Inside a robot's forearm, a long shaft takes drive from the elbow to the wrist's tilt gears. A second shaft, 10 mm thick, turns independently inside it in two flanged bushes of 12 mm outside diameter and 9 mm length, one in each end. The length includes the 1 mm flange, which stays outside the bore.

Positions run forward from the rear face of the front bearing:

- Front bearing 20 × 42 × 12: 0 to 12 mm. It locates the shaft.
- Bevel pinion, bore 18 mm with two flats 16 mm apart: from 12 mm; your shaft may reach 31 mm.
- Lip seals 25 × 35 × 7: -12 to -5 mm and -610 to -603 mm.
- Rear bearing, same size, free to slide in its housing: -626 to -614 mm.
- Gear wheel, bore 20 mm, with a keyway for a 4 × 4 × 12 key: -641 to -626 mm; your shaft may reach -645 mm, as the bush's flange and the inner shaft's own wheel follow there.

The surrounding tube leaves 60 mm. Peak torque is 10.5 N·m at about 400 rpm, and twist spoils accuracy. There is oil at both ends. Yearly need: 1,500.

Twist matters more than strength, so I start from drawn C45 tube, 28 mm outside and 11 mm inside. Only the ends need turning. Over 600 mm it twists by 1.3 mrad at 10.5 N·m. The bore leaves the inner shaft 0.5 mm all round.

Each end steps down to 25 mm for its seal and to 20 mm for its bearing. The seal tracks are hardened and ground, because soft steel would wear under the lips. A small lead on each shoulder lets the lip slide over.

In front, an 18 mm end with two flats drives the bevel pinion. Behind, a key takes the drive from the wheel, and a circlip in a groove holds the wheel. Both ends are bored to 12 mm for the bushes. The rear bore goes 2 mm past the end of its bush to seat an O-ring on the inner shaft, which keeps the two oils apart.

The thinnest place is under the key, where 1.5 mm of wall remains. At this torque the shear stress there is low.

CAD program (build123d, mm):

```python
"""Hollow shaft. Z runs forward; the rear face of the front bearing, the brief's zero, lies at z = 594."""

import math
from collections import namedtuple
from build123d import *

EDGE = 0.5
SLIP = 0.04
GLUE_GAP = 0.025
TIGHT = 0.02
PITCH = {3: 0.5, 4: 0.7, 5: 0.8, 6: 1, 8: 1.25, 10: 1.5, 12: 1.75, 16: 2}
KEY_DEPTHS = {3: (1.8, 1.4), 4: (2.5, 1.8), 6: (3.5, 2.8)}  # DIN 6885, in shaft and hub
CORD = 2
GROOVE_W = 3
PRESSURE_ANGLE, SHIFT = 20, 0.4
BACKLASH = 0.02
Teeth = namedtuple("Teeth", "module count shift low high backlash", defaults=(BACKLASH,))
Bevel = namedtuple("Bevel", "module count mate face bore hub back")
LAYSHAFT_TEETH = Teeth(1.25, 12, SHIFT, -32, -13)
REAR_WHEELS = {4: Teeth(1, 72, -SHIFT, -75, -67), 5: Teeth(1, 108, -SHIFT, -47, -39), 6: Teeth(1, 90, -SHIFT, -63, -55)}
BEVEL_PINION_5 = Bevel(1.5, 24, 48, 10, 18, 28, 50)


def polar(r, angle, about=(0, 0)):
    return about[0] + r * math.cos(math.radians(angle)), about[1] + r * math.sin(math.radians(angle))


Ring = namedtuple("Ring", "bore outside width")
Taper = namedtuple("Taper", "bore outside width cone cup")  # ISO 355
OUTPUT_BEARING = Taper(110, 150, 25, 25, 20)
BALL_3001 = Ring(12, 28, 12)
BALL_6004 = Ring(20, 42, 12)
BALL_6901 = Ring(12, 24, 6)
SHAFT_SEAL = Ring(25, 35, 7)
BUSH = Ring(10, 12, 9)
BUSH_FLANGE = Ring(10, 18, 1)
SHIM = Ring(12.1, 17, 1)
WHEEL_SHIM, INNER_SHIM, INNER_END_PLAY = Ring(20.1, 28, 0.5), Ring(10.1, 16, 1), 0.04


def journal(ring):
    """The shaft in an inner ring or a hub."""
    return ring.bore + TIGHT * (2 if ring is OUTPUT_BEARING else 1 if ring.bore > 30 else 0.5)


def bonded(ring):
    """The shaft in a thin inner ring, which slides on over retaining compound and so keeps its clearance."""
    return ring.bore - GLUE_GAP


GEAR_RIM, GEAR_WEB, FORGE_DRAFT = 15, 12, 7
GEARCASE_FLOOR = -12
GEARCASE_Z = -78
HOLLOW_D, HOLLOW_BORE, HOLLOW_ENDS, HOLLOW_BEARING_Z, SEAL_TRACK_L = 28, 11, (-51, 625), (-32, 594), 15
INNER_SHAFT_D = 10
INNER_CORD_SEAT = 2
Key = namedtuple("Key", "width length shaft middle")
HOLLOW_KEY = Key(4, 12, 20, -39.5)
Flats = namedtuple("Flats", "d across count low high")  # driving flats on a shaft; a bevel gear sits on them
HOLLOW_FLATS = Flats(journal(BEVEL_PINION_5), 16, 2, HOLLOW_BEARING_Z[1] + BALL_6004.width - EDGE, HOLLOW_ENDS[1])
Turned = namedtuple("Turned", "start outside inside cones", defaults=((), {}))  # cones: for the outside's shoulder at z, the depth and length of its chamfer


def tip(teeth):
    return teeth.module * (teeth.count + 2 + 2 * teeth.shift)


LAYSHAFT = Turned(GEARCASE_Z - BALL_6901.width, [(bonded(BALL_6901), -63), (15, -46), (12.5, LAYSHAFT_TEETH.low), (tip(LAYSHAFT_TEETH), LAYSHAFT_TEETH.high), (journal(BALL_3001), GEARCASE_FLOOR + BALL_3001.width)])
WHEEL_6_END = HOLLOW_ENDS[0] - BUSH_FLANGE.width - INNER_END_PLAY
REAR_WHEEL_BLANKS = {
    4: Turned(GEARCASE_Z + SHIM.width, [(22, REAR_WHEELS[4].low), (tip(REAR_WHEELS[4]), REAR_WHEELS[4].high), (22, LAYSHAFT.outside[0][1])], [(BALL_6901.bore, LAYSHAFT.outside[0][1])]),
    5: Turned(REAR_WHEELS[5].low, [(tip(REAR_WHEELS[5]), REAR_WHEELS[5].high), (27, HOLLOW_BEARING_Z[0])], [(journal(BALL_6004) + SLIP, HOLLOW_BEARING_Z[0])]),
    6: Turned(REAR_WHEELS[6].low - 3, [(20, REAR_WHEELS[6].low), (tip(REAR_WHEELS[6]), REAR_WHEELS[6].high), (20, WHEEL_6_END)], [(INNER_SHAFT_D + SLIP, WHEEL_6_END)])}
Circlip = namedtuple("Circlip", "shaft groove thick wide z")  # DIN 471, behind the face at z
CLIP_PLAY = 0.1  # in its groove; the shim between wheel and circlip takes it up
CIRCLIPS = {5: Circlip(BALL_6004.bore, 19, 1.2, 2.6, REAR_WHEEL_BLANKS[5].start - WHEEL_SHIM.width + CLIP_PLAY),
            6: Circlip(INNER_SHAFT_D, 9.6, 1, 1.8, REAR_WHEEL_BLANKS[6].start - INNER_SHIM.width + CLIP_PLAY)}
SEAL_LEAD = (1, 2.5)
HOLLOW_SHOULDERS = HOLLOW_BEARING_Z[0] + BALL_6004.width, HOLLOW_BEARING_Z[1]
SEAL_TRACKS = (HOLLOW_SHOULDERS[0], HOLLOW_SHOULDERS[0] + SEAL_TRACK_L), (HOLLOW_SHOULDERS[1] - SEAL_TRACK_L, HOLLOW_SHOULDERS[1])  # hardened and plunge-ground
REAR_BUSH_END = HOLLOW_ENDS[0] + BUSH.width - BUSH_FLANGE.width
HOLLOW_SHAFT = Turned(HOLLOW_ENDS[0], [(journal(BALL_6004), HOLLOW_SHOULDERS[0]), (SHAFT_SEAL.bore, SEAL_TRACKS[0][1]), (HOLLOW_D, SEAL_TRACKS[1][0]), (SHAFT_SEAL.bore, HOLLOW_SHOULDERS[1]),
                                       (journal(BALL_6004), HOLLOW_FLATS.low), (HOLLOW_FLATS.d, HOLLOW_FLATS.high)],
                      [(BUSH.outside, REAR_BUSH_END + INNER_CORD_SEAT), (HOLLOW_BORE, HOLLOW_ENDS[1] - BUSH.width), (BUSH.outside, HOLLOW_ENDS[1])], dict.fromkeys(HOLLOW_SHOULDERS, SEAL_LEAD))
CUT = Mode.SUBTRACT


def belt(circles, grow=0):
    """The outline that runs anticlockwise round circles (x, y, radius); a negative radius is a hollow."""
    circles = [(x, y, r + grow) for x, y, r in circles]
    with BuildSketch() as outline:
        if len(circles) == 1:
            with Locations(circles[0][:2]):
                Circle(circles[0][2])
        else:
            pairs = list(zip(circles, circles[1:] + circles[:1]))
            ways = [math.degrees(math.atan2(b[1] - a[1], b[0] - a[0]) - math.acos((a[2] - b[2]) / math.dist(a[:2], b[:2]))) for a, b in pairs]
            with BuildLine():
                for k, (a, b) in enumerate(pairs):
                    wrap = (ways[k] - ways[k - 1]) % (360 if a[2] > 0 else -360)
                    ThreePointArc(*(polar(a[2], ways[k] - wrap * share, a) for share in (1, 0.5, 0)))
                    Line(polar(a[2], ways[k], a), polar(b[2], ways[k], b))
            make_face()
    return outline.face()


def polygon(points, corner=0):
    with BuildSketch() as outline:
        with BuildLine():
            Polyline(*points, close=True)
        make_face()
        if corner:
            fillet(outline.vertices(), corner)
    return outline.face()


def pad(outline, z0, z1, plane=Plane.XY, draft=0, edge=0, mode=Mode.ADD):
    """Extrudes an outline from z0 to z1 of the plane, narrowing by the draft, with the far edge rounded."""
    way = plane.z_dir * math.copysign(1, z1 - z0)
    face = plane.offset(z0) * outline
    with BuildPart() as feature:
        extrude(face if face.normal_at().dot(way) > 0 else -face, abs(z1 - z0), taper=draft)
        if edge:
            fillet(feature.faces().sort_by(Axis((0, 0, 0), way))[-1].edges(), edge)
    add(feature.part, mode=mode)


def spin(points, plane=Plane.XY, corner=0, mode=Mode.ADD):
    """Revolves a half section of (radius, z) about the plane's z."""
    revolve(plane * (Plane.XZ * polygon(points, corner)), Axis(plane.origin, plane.z_dir), mode=mode)


def stairs(start, steps):
    """The corners (radius, z) of a row of turned steps."""
    return [(d / 2, z) for (d, end), begin in zip(steps, [start, *(z for _, z in steps)]) for z in (begin, end)]


def half_section(piece, sharp=0):
    """A turned piece's half section, with a lead-in chamfer on each outer corner but those of the sharp diameter."""
    end = piece.outside[-1][1]
    inside = [*piece.inside, (0, end)] if not piece.inside or piece.inside[-1][1] < end else piece.inside
    corners, out = stairs(piece.start, piece.outside) + stairs(piece.start, inside)[::-1], []
    for a, b, c in zip(corners[-1:] + corners, corners, corners[1:] + corners[:1]):
        if (b[0] not in (0, sharp / 2) or b[1] in piece.cones) and min(math.dist(a, b), math.dist(b, c)) > 1.5 * EDGE and (b[0] - a[0]) * (c[1] - b[1]) > (b[1] - a[1]) * (c[0] - b[0]):
            deep, long = piece.cones.get(b[1], (EDGE, EDGE))
            shares = [(p, (long if p[0] == b[0] else deep) / math.dist(b, p)) for p in (a, c)]
            out += [tuple(v + (w - v) * share for v, w in zip(b, p)) for p, share in shares if share < 1]
        else:
            out.append(b)
    return out


def hole_section(holes):
    """Half section (radius, depth) of a hole. Taps and reamers follow a drill that goes deeper."""
    r, depth = holes.d / 2, abs(holes.floor - holes.mouth)
    if holes.kind in ("bore", "recess"):
        return [(0, -1), (r + EDGE, -1), (r + EDGE, 0), (r, EDGE), (r, depth), (0, depth)]
    wall = [(0, -1), (r, -1), (r, depth)]
    if holes.kind in ("mill", "spot"):
        return [*wall, (0, depth)]
    if holes.kind != "drill":
        d, full = pilot(holes)
        wall[2:] = [(r, full), (d / 2, full)] if holes.kind == "ream" else [(r, depth), (d / 2, depth), (d / 2, full)]
        depth = full
    return [*wall, (0, depth + 0.6 * wall[-1][0])]


def pilot(holes):
    """Diameter and full depth of the drill before a tap or reamer."""
    depth = abs(holes.floor - holes.mouth)
    if holes.kind == "ream":
        return holes.d - (0.2 if holes.d <= 13 else 0.5), depth + 1
    pitch = holes.pitch or PITCH[holes.d]
    return round(holes.d - pitch + 0.01, 1), depth + 2 * pitch


def drill(patterns):
    """Cuts patterns of holes."""
    for holes in patterns:
        way = math.copysign(1, holes.floor - holes.mouth)
        with BuildPart() as cutter:
            spin([(r, holes.mouth + way * depth) for r, depth in hole_section(holes)])
        with Locations([holes.plane.location * Pos(*at) for at in holes.at]):
            add(cutter.part, mode=CUT)


def tooth_angle(r, module, count, shift, backlash=BACKLASH):
    """Half the angle that an involute tooth spans at radius r, in degrees."""
    alpha = math.radians(PRESSURE_ANGLE)
    there = math.acos(min(1, module * count / 2 * math.cos(alpha) / r))
    return math.degrees((math.pi / 2 + 2 * shift * math.tan(alpha) - backlash) / count + math.tan(alpha) - alpha - math.tan(there) + there)


def root(teeth):
    return tip(teeth) - 4.5 * teeth.module


def tooth_ring(teeth):
    """The involute teeth of a spur gear, on a thin ring; a tooth stands on +x."""
    m, count, shift = teeth[:3]
    outer, inner = tip(teeth) / 2, root(teeth) / 2
    foot = max(inner, m * count / 2 * math.cos(math.radians(PRESSURE_ANGLE)))
    flank = [(r, tooth_angle(r, m, count, shift, teeth.backlash)) for r in (foot, 0.58 * foot + 0.42 * outer, outer)]
    with BuildLine() as tooth:
        up_flank, down_flank = (ThreePointArc(*(polar(r, side * a) for r, a in flank)) for side in (-1, 1))
        Line(up_flank @ 1, down_flank @ 1)
        gap = (flank[0][1], 360 / count - flank[0][1])
        Polyline(down_flank @ 0, *([polar(inner, a) for a in gap] if foot > inner else []), polar(foot, gap[1]))
    return Face(Wire([place * edge for place in PolarLocations(0, count).local_locations for edge in tooth.edges()]), [Wire.make_circle(inner - 0.1)])


def key_outline(key):
    return belt([(0, key.middle + s * (key.length - key.width) / 2, key.width / 2) for s in (-1, 1)])


def key_seat(key):
    pad(key_outline(key), key.shaft / 2 - KEY_DEPTHS[key.width][0], key.shaft / 2 + 1, Plane.YZ, mode=CUT)


def keyway(key, z0, z1):
    top = key.shaft / 2 + KEY_DEPTHS[key.width][1]
    pad(polygon([(0, -key.width / 2), (top, -key.width / 2), (top, key.width / 2), (0, key.width / 2)]), z0, z1, mode=CUT)


def cut_flats(flats):
    with BuildSketch(Plane.XY.offset(flats.low)) as beside:
        with PolarLocations((flats.across + flats.d) / 2, flats.count):
            Rectangle(flats.d, flats.d)
    extrude(beside.sketch, flats.high - flats.low, mode=CUT)


def o_ring_groove(bore, z0, z1):
    middle = (bore + CORD) / 2
    spin([(middle - GROOVE_W / 2, z0), (middle + GROOVE_W / 2, z0), (middle + GROOVE_W / 2, z1), (middle - GROOVE_W / 2, z1)], mode=CUT)


def web_hollows(teeth, hub_d, over=1):
    """Half sections of the forged hollows on both sides of a large gear's web."""
    inner, outer, middle = hub_d / 2 + 8, tip(teeth) / 2 - GEAR_RIM, (teeth.low + teeth.high) / 2
    depth = (teeth.high - teeth.low - GEAR_WEB) / 2 + over
    lean = depth * math.tan(math.radians(FORGE_DRAFT))
    return [[(r, middle + s * (GEAR_WEB / 2 + z)) for r, z in ((inner, 0), (outer, 0), (outer + lean, depth), (inner - lean, depth))] for s in (1, -1)]


blank = HOLLOW_SHAFT
holes = ()
teeth = None
seats = [HOLLOW_KEY]
hub_key = None
web_hub = 0
clip = CIRCLIPS[5]
flats = HOLLOW_FLATS
groove = None

toothed = tip(teeth) if teeth else 0
with BuildPart() as piece:
    spin([(root(teeth) / 2 - 0.1 if r and 2 * r == toothed else r, z) for r, z in half_section(blank._replace(cones={}) if teeth else blank, toothed)])
    for hollow in web_hollows(teeth, web_hub, 6) if web_hub else ():
        spin(hollow, corner=4, mode=CUT)
    if clip:
        spin([*stairs(clip.z, [(clip.groove, clip.z - clip.thick - CLIP_PLAY)]), *stairs(clip.z - clip.thick - CLIP_PLAY, [(clip.shaft + 1, clip.z)])], mode=CUT)
    if groove:
        o_ring_groove(*groove)
    for key in seats:
        key_seat(key)
    if flats:
        cut_flats(flats)
    if hub_key:
        keyway(hub_key, blank.start, blank.outside[-1][1])
    drill(holes)
    if teeth:
        pad(tooth_ring(teeth), teeth.low, teeth.high)
        for z, (deep, long) in blank.cones.items():
            spin([(toothed / 2 - deep, z), (toothed / 2 + deep, z), (toothed / 2 + deep, z + 2 * long)], mode=CUT)

result = piece.part
```
